Two corner blocks of a drone's welded frame need a tie between them on each side, 120 ties a year. Their flat faces stand 584 mm apart, square to the tie's axis, and reach 24 mm below that axis. In flight each block is pulled outward at 45° with up to 10 kN, of which 7.1 kN comes along the tie as tension. A hard landing adds bending, which has yet to be measured.

A thin belly cover lies against the tie's underside in a plane 19.05 mm below the axis. Two M4 screws hold it, 180 mm to either side of the middle. The frame is heat-treated after welding and works outdoors.

The tie needs a straight weld at each end, thread for two small screws and a reserve for landings. A piece of round 6061 tube does all three: it welds to the frame, regains its strength in the heat treatment, and needs only two square saw cuts, 584 mm apart.

The cover's plane sets the outside at 38.1 mm. That also leaves 5 mm of block below the tube for the weld. The wall is 3.2 mm, which gives an M4 screw about four and a half turns without an insert. Less one screw hole, the section is 338 mm², so 7.1 kN makes only 21 MPa. The rest is left for landings, which must be tested.

The two holes go through the lower wall alone. They are drilled to size and tapped after heat treatment, so that weld distortion doesn't move them, and the threads are masked when the frame is painted.

The solid blocks close both ends of the tube, and trapped air would blow through the last weld and build up pressure in the furnace. So a 2 mm vent is drilled at each screw's place before welding, which also lets quench water drain. Later the 3.3 mm tapping drill, guided by a bush, takes the vent away.

The part in CadQuery (millimetres):

```python
"""Lower tube. It lies along z with its middle at the origin, and its underside faces -y."""

import cadquery as cq

LOW = 340
TUBE_D = 38.1
TUBE_WALL = 3.2
NODE_FACE = 48
TUBE_R = TUBE_D / 2
BELLY_SCREW = 180

LOWER_TUBE_L = 2 * (LOW - NODE_FACE)

# A tube along z, tapped for panel screws.
screws = (
    cq.Workplane("XZ")
    .pushPoints([(0, -BELLY_SCREW), (0, BELLY_SCREW)])
    .circle(4 / 2)
    .extrude(TUBE_D)
)

result = (
    cq.Workplane("XY")
    .circle(TUBE_R)
    .circle(TUBE_R - TUBE_WALL)
    .extrude(LOWER_TUBE_L / 2, both=True)
    .cut(screws)
)
```
